Inside the square aluminium post of a reactor stand, four M6 x 20 screws pull two saddles against the outside of the 2 mm front wall, and we need a part that spreads their pull into the post's side walls. The screws sit 14 mm either side of the post's middle, in two pairs 60 mm apart in height; they need 12 mm of thread in the saddles, and their 10 mm heads bear on this part. The post is 46 mm wide inside and open at the top until a plug closes it, which reaches down to 11 mm above the upper pair. A forward shove at the reactor's lid pulls the upper pair with 2.4 kN, and a sideways one pulls a single screw with up to 4.6 kN; the place is dry and indoors, and 20 are needed a year.

The screws sit 14 mm off the middle while the side walls stand at 23 mm, so the front wall alone would bend between them. A flat plate behind it does the work: 6061-T6, laser cut, 45 x 80 x 6 mm.

The sideways shove is worst: 4.6 kN on one screw, 8.5 mm from one edge and 36.5 mm from the other. If 30 mm of the plate's height shares it, less the 6.6 mm hole, 4,600 x 8.5 x 36.5 / 45 on 140 mm³ gives 226 MPa, close to the 240 MPa at which 6061-T6 yields, and to be tested.

Six millimetres of plate and two of wall also leave the 12 mm of screw that the saddles need. The width of 45 mm brings the edges within 0.5 mm of the side walls, yet the plate still slides down the post. One plate serves both pairs, and it ends 10 mm beyond them, just under the plug.

The model, in FreeCAD:

```python
"""Backing plate. Leads the pull of the saddles' screws into the post's side walls."""

import FreeCAD as App
import Part
from FreeCAD import Vector

Z_GUIDE, Z_SADDLE = 435, 495
SADDLE_SCREW_X = 14
SADDLE_HOLE = 6.6
BACKING_W, BACKING_H, BACKING_T, BACKING_R = 45, 80, 6, 3

plate = Part.makeBox(BACKING_W, BACKING_H, BACKING_T, Vector(-BACKING_W / 2, -BACKING_H / 2, 0))
corners = [e for e in plate.Edges if abs(e.CenterOfMass.z - BACKING_T / 2) < 0.01]
plate = plate.makeFillet(BACKING_R, corners)

hole_y = (Z_SADDLE - Z_GUIDE) / 2
holes = [
    Part.makeCylinder(SADDLE_HOLE / 2, BACKING_T + 2, Vector(x, y, -1))
    for x in (-SADDLE_SCREW_X, SADDLE_SCREW_X)
    for y in (-hole_y, hole_y)
]
result = plate.cut(holes)
Part.show(result)
```
